- Forms two opposite journals of the cross in a universal joint, for a leg of a motion platform.
- It sits in a steel block, in a through bore of 16.00 mm. Datum: the block's centre. The bore ends at ±22.35 mm, where a thrust washer lies.
- Each end runs in a closed needle cup for a 16 mm shaft. The needles have no inner ring; the cup opens at 24 mm and its floor is at 38.8 mm.
- The pin must not turn or creep in the block. It goes in from one side, after the fork is in place.
- Load: 10.8 kN at most, shared by both ends. The joint rocks through up to 70°, all day.
- 720 a year, greased, indoors.

The needles roll directly on the pin, so its surface is a bearing race. That calls for 100Cr6, turned, hardened to 60 HRC and ground.

Each end carries 5.4 kN. From the end of the block's bore to the middle of the pin's length in the cup is 8.7 mm, so bending is 47 N m. On a 16 mm pin that is 117 MPa, low for hardened steel.

Two diameters do two jobs. The middle is 16.04 mm, which gives 0.04 mm of press in the block. The journals are 16 h6, drawn as 15.995 mm: they run free in the needles, and the leading one slides through the bore and lines the pin up before the press begins. A 1 mm taper at each end of the seat eases it in.

The journals can't be much thinner. Needles without an inner ring want a shaft to h6, 15.989 to 16.000 mm. A journal of 15.97 mm would slide through the bore more easily, but it is 0.019 mm under that: the joint gets extra play, and fewer needles share the load.

The pin is 76 mm long, which leaves 0.8 mm to each cup's floor, so thrust goes to the washers. Both ends are alike, so it can't be fitted the wrong way round.

The model, in OpenSCAD:

```openscad
// Long pin.

$fn = 96;

PIN_D = 16;
PIN_PRESS = 0.04;
PIN_PLAY = 0.005;  // the play puts the journals in the middle of h6
PIN_REACH = 38;
BLOCK_W = 46;
WASHER_SEAT = [32.4, 0.65];
WASHER_Z = BLOCK_W / 2 - WASHER_SEAT[1];

// A piece of revolution about Z from its section, as [diameter, z].
module turned(points) {
    rotate_extrude()
        polygon([for (p = points) [p[0] / 2, p[1]]]);
}

PIN_SEAT = PIN_D + PIN_PRESS;
PIN_JOURNAL = PIN_D - PIN_PLAY;

half = [
    [PIN_SEAT, WASHER_Z - 1],
    [PIN_JOURNAL, WASHER_Z],
    [PIN_JOURNAL, PIN_REACH - 1],
    [PIN_JOURNAL - 2, PIN_REACH],
    [0, PIN_REACH]
];

turned(concat(
    [for (i = [len(half) - 1 : -1 : 0]) [half[i][0], -half[i][1]]],
    half
));
```
